Two windows on the front of a tilting camera head need a frame that holds them down and shields their edges from knocks. Build quantity is 30 a year.

Origin: centre of the flat front face, x across.
- Lens window: 29 mm across, at x = -10. The camera barrel behind it is open over 22.6 mm.
- Thermal window: 21 mm across and only 0.5 mm thick, at x = 19. Its 6.4 mm lens sits 1 mm behind the face.
- Both windows lie flush in the face, in pockets 0.5 mm wider than they are.
- The face is plastic, 7 mm thick.
- Lamps begin at x = ±32.5.

The head tilts about a horizontal axis 37 mm behind the face. Nothing, fastenings included, may reach 45 mm from that axis. Lamp time is limited so that the face stays below 65 °C. Neither view may be clipped.

One frame over both windows keeps them down with few screws. Its outline is two circles, 33.6 and 23.6 mm across, joined by their tangents, so it covers both pockets and stops short of the lamps.

The openings are 25.5 and 13 mm. They overlap the lens window by 1.75 mm and the thin thermal film by 4 mm, as the film needs more support. Both open outward at 45°, the thermal one more widely.

It is 2.5 mm thick. Four ears and two screws at the waist spread six fixings round the windows. The outermost screw heads, 1.8 mm high, pass 44 mm from the tilt axis, inside the 45 mm limit. Ear roots are blended at 3 mm, and the front edge is rounded at 0.8 mm to shed knocks.

PETG is tough and holds its shape to about 70 °C, which is enough here but leaves little margin. It prints flat in fine layers.

The part in FreeCAD (millimetres):

```python
"""Bezel."""

from math import acos, cos, sin, sqrt
import FreeCAD as App
import Part
from FreeCAD import Vector

SIDES = (-1, 1)  # below and above the line through both windows' centres
TAPPING_CLEAR = 2.6
LENS_X = -10
LENS_OPEN = 25.5
THERMAL_X = 19
THERMAL_OPEN = 13
BEZEL_T, BEZEL_LENS_R, BEZEL_THERMAL_R, BEZEL_EAR_R, BEZEL_BLEND_R, BEZEL_EDGE_R = 2.5, 16.8, 11.8, 3.3, 3, 0.8
BEZEL_EARS, BEZEL_WAIST = [(-25, 14.5), (29, 11.3)], (5, 10.5)
BEZEL_SCREWS = [(x, s * y) for x, y in (*BEZEL_EARS, BEZEL_WAIST) for s in SIDES]


def line(start, end):
    """A straight edge."""
    return Part.LineSegment(start, end).toShape()


def arc(centre, r, start, end):
    """The shorter arc between two points of a circle."""
    middle = centre + ((start + end) / 2 - centre).normalize() * r
    return Part.Arc(start, middle, end).toShape()


def ear(centre, r, tip):
    """An ear's first point, edges and last point, counterclockwise, with blended roots."""
    along = (tip - centre).normalize()
    across = Vector(-along.y, along.x, 0)
    reach = sqrt((r + BEZEL_BLEND_R) ** 2 - (BEZEL_EAR_R + BEZEL_BLEND_R) ** 2)
    blends = [centre + along * reach + across * (s * (BEZEL_EAR_R + BEZEL_BLEND_R)) for s in SIDES]
    roots = [centre + (b - centre) * (r / (r + BEZEL_BLEND_R)) for b in blends]
    necks = [centre + along * reach + across * (s * BEZEL_EAR_R) for s in SIDES]
    ends = [tip + across * (s * BEZEL_EAR_R) for s in SIDES]
    edges = [
        arc(blends[0], BEZEL_BLEND_R, roots[0], necks[0]),
        line(necks[0], ends[0]),
        Part.Arc(ends[0], tip + along * BEZEL_EAR_R, ends[1]).toShape(),
        line(ends[1], necks[1]),
        arc(blends[1], BEZEL_BLEND_R, necks[1], roots[1]),
    ]
    return roots[0], edges, roots[1]


lean = acos((BEZEL_LENS_R - BEZEL_THERMAL_R) / (THERMAL_X - LENS_X))
rounds = [(LENS_X, BEZEL_LENS_R), (THERMAL_X, BEZEL_THERMAL_R)]
flank = [(x + r * cos(lean), r * sin(lean)) for x, r in rounds]
lens, thermal = [Vector(x, 0, 0) for x, r in rounds]

lens_ears = [ear(lens, BEZEL_LENS_R, Vector(BEZEL_EARS[0][0], s * BEZEL_EARS[0][1], 0)) for s in SIDES]
thermal_ears = [ear(thermal, BEZEL_THERMAL_R, Vector(BEZEL_EARS[1][0], s * BEZEL_EARS[1][1], 0)) for s in SIDES]
(lens_low, lens_high), (thermal_low, thermal_high) = lens_ears, thermal_ears
flank_low, flank_high = [[Vector(x, s * y, 0) for x, y in flank] for s in SIDES]

plan = Part.Wire([
    *thermal_low[1],
    arc(thermal, BEZEL_THERMAL_R, thermal_low[2], thermal_high[0]),
    *thermal_high[1],
    arc(thermal, BEZEL_THERMAL_R, thermal_high[2], flank_high[1]),
    line(flank_high[1], flank_high[0]),
    arc(lens, BEZEL_LENS_R, flank_high[0], lens_high[0]),
    *lens_high[1],
    arc(lens, BEZEL_LENS_R, lens_high[2], lens_low[0]),
    *lens_low[1],
    arc(lens, BEZEL_LENS_R, lens_low[2], flank_low[0]),
    line(flank_low[0], flank_low[1]),
    arc(thermal, BEZEL_THERMAL_R, flank_low[1], thermal_low[0]),
])
part = Part.Face(plan).extrude(Vector(0, 0, BEZEL_T))
part = part.makeFillet(BEZEL_EDGE_R, [e for e in part.Edges if e.CenterOfMass.z > BEZEL_T - 0.001])

# windows, countersunk at 90 degrees
for x, r, sink in ((LENS_X, LENS_OPEN / 2, 0.6), (THERMAL_X, THERMAL_OPEN / 2, 1.2)):
    part = part.cut(Part.makeCylinder(r, BEZEL_T + 2, Vector(x, 0, -1)))
    part = part.cut(Part.makeCone(r, r + sink, sink, Vector(x, 0, BEZEL_T - sink)))
for x, y in BEZEL_SCREWS:
    part = part.cut(Part.makeCylinder(TAPPING_CLEAR / 2, BEZEL_T + 2, Vector(x, y, -1)))

result = part
Part.show(result)
```
